Fitters hoist a 51 kg servo motor by a standard M8 eye bolt, whose thread is 13 mm long, and this piece gives the bolt its hold. It sits on the flat top of an aluminium housing, over the pressed-in stator. There the wall is 10 mm thick on the motor's centreline and grows to about 18 mm at 31 mm to either side; the face is plain for 38.7 mm each way, then grooved. The motor's centre of mass lies about 35 mm ahead of the eye, so it hangs tilted by some 16°. Nothing may rise more than 50 mm above the face once the eye is out. The shop floor is wet with coolant, and 400 motors are built in a year.

The wall under the eye is 10 mm thick and the bolt needs 13 mm of thread, so the thread cannot go into the housing. The block is 15.5 mm high and takes the M8 through its middle. At 500 N the thread sees only a few MPa, even in aluminium.

Its own screws go where the wall is thick. Four M5 sit 31 mm to either side of the centreline and 7 mm fore and aft, which makes the block 76 mm wide, just inside the grooves, and 28 mm long. The wide stance does nothing against the tilt, which pulls along the motor, where the screws are only 14 mm apart. The hook bears some 43.5 mm above the face, so 500 N at 16° tips the block with 6 N m. The front two screws then carry about 330 N each, which is little for an M5.

The heads sink into 10 mm counterbores with 7 mm of metal left beneath, so slings have nothing to catch on. The corners are rounded to 3 mm and the top edge is chamfered. The top also has two shallow dimples.

It is milled from 6061 plate and painted. As the housing is aluminium too, coolant sets up no corrosion between them.

The model, in CadQuery:

```python
"""Lifting block."""

import cadquery as cq

CLEAR = {3: 3.4, 4: 4.5, 5: 5.5, 6: 6.6, 12: 13}
LEAD_IN = 0.5
M5_BORE = 10
BLOCK = (28, 76, 15.5)
BLOCK_R = 3
BLOCK_SEAT = 7
BLOCK_SCREWS = [(sx * 7, sy * 31) for sx in (1, -1) for sy in (1, -1)]
DIMPLES, DIMPLE_D, DIMPLE_DEPTH = [(0, 20), (0, -20)], 7, 0.5

length, width, height = BLOCK
block = (
    cq.Workplane("XY")
    .box(length, width, height, centered=(True, True, False))
    .edges("|Z")
    .fillet(BLOCK_R)
    .faces(">Z")
    .edges()
    .chamfer(LEAD_IN)
)
top = block.copyWorkplane(cq.Workplane("XY", origin=(0, 0, height)))
block = top.pushPoints(BLOCK_SCREWS).cboreHole(CLEAR[5], M5_BORE, height - BLOCK_SEAT)
block = block.copyWorkplane(top).hole(8)
block = (
    block.copyWorkplane(top)
    .pushPoints(DIMPLES)
    .circle(DIMPLE_D / 2)
    .cutBlind(-DIMPLE_DEPTH)
)

result = block
```
